A grinding wheel's hub slides onto a 14 mm motor shaft and has to be pulled tight against the shaft's shoulder. An M5 x 16 screw in the shaft's end does the pulling, through the washer that we need from you.

Seen from the front, the hub has a bore of 17 mm that steps down to 14 mm. That step is the washer's seat, and datum. The shaft ends 0.5 mm behind it, with a thread 14 mm deep. A lock washer, 10 mm across and 1 mm thick, goes under the screw's head. When the thinnest wheel is fitted, the pilot of the wheel's outer flange comes to 5.5 mm in front of the seat. The pilot's end has a hollow, 11 mm wide and 6 mm deep, that passes over the screw's head, which is 8.5 mm across and 5 mm high.

The parts turn at 2,800 rpm in both directions. The cut presses the hub toward its shoulder with up to 60 N. Fine abrasive dust is about. Yearly need: 500.

A standard M5 washer is 10 mm across and would drop into the 14 mm bore, so this one is made to reach the step. It is 16.8 mm across, which leaves 0.1 mm all round in the 17 mm bore and keeps it centred at speed. The step carries it on a narrow ring outside 14 mm.

Because the shaft ends 0.5 mm short of the seat, the washer never touches it, and the screw's whole pull goes into the hub.

The washer is 3 mm thick. That stays 2.5 mm clear of the flange's pilot. With the lock washer and the gap it leaves 16 - 3 - 1 - 0.5 = 11.5 mm of screw in the shaft's 14 mm thread. The screw's head ends 3 + 1 + 5 = 9 mm in front of the seat. That is inside the pilot's hollow, whose floor comes no nearer than 5.5 + 6 = 11.5 mm, so 2.5 mm stays free there too.

The hole is 5.5 mm for the M5 screw. The part is turned and parted off from free-cutting steel bar, with 0.3 mm broken edges.

The model, in OpenSCAD:

```openscad
// Hub washer. Draws the hub against the shaft's shoulder

$fn = 96;

RING_EDGE = 0.3;
HUB_HOLLOW = 17;
CLEAR_5 = 5.5;  // clearance hole for M5

// A sleeve with broken edges.
module ring(outside, inside, z0, z1, edge) {
    r = outside / 2;
    b = inside / 2;
    rotate_extrude()
        polygon([
            [r - edge, z0], [r, z0 + edge], [r, z1 - edge], [r - edge, z1],
            [b + edge, z1], [b, z1 - edge], [b, z0 + edge], [b + edge, z0]
        ]);
}

ring(HUB_HOLLOW - 0.2, CLEAR_5, 0, 3, RING_EDGE);
```
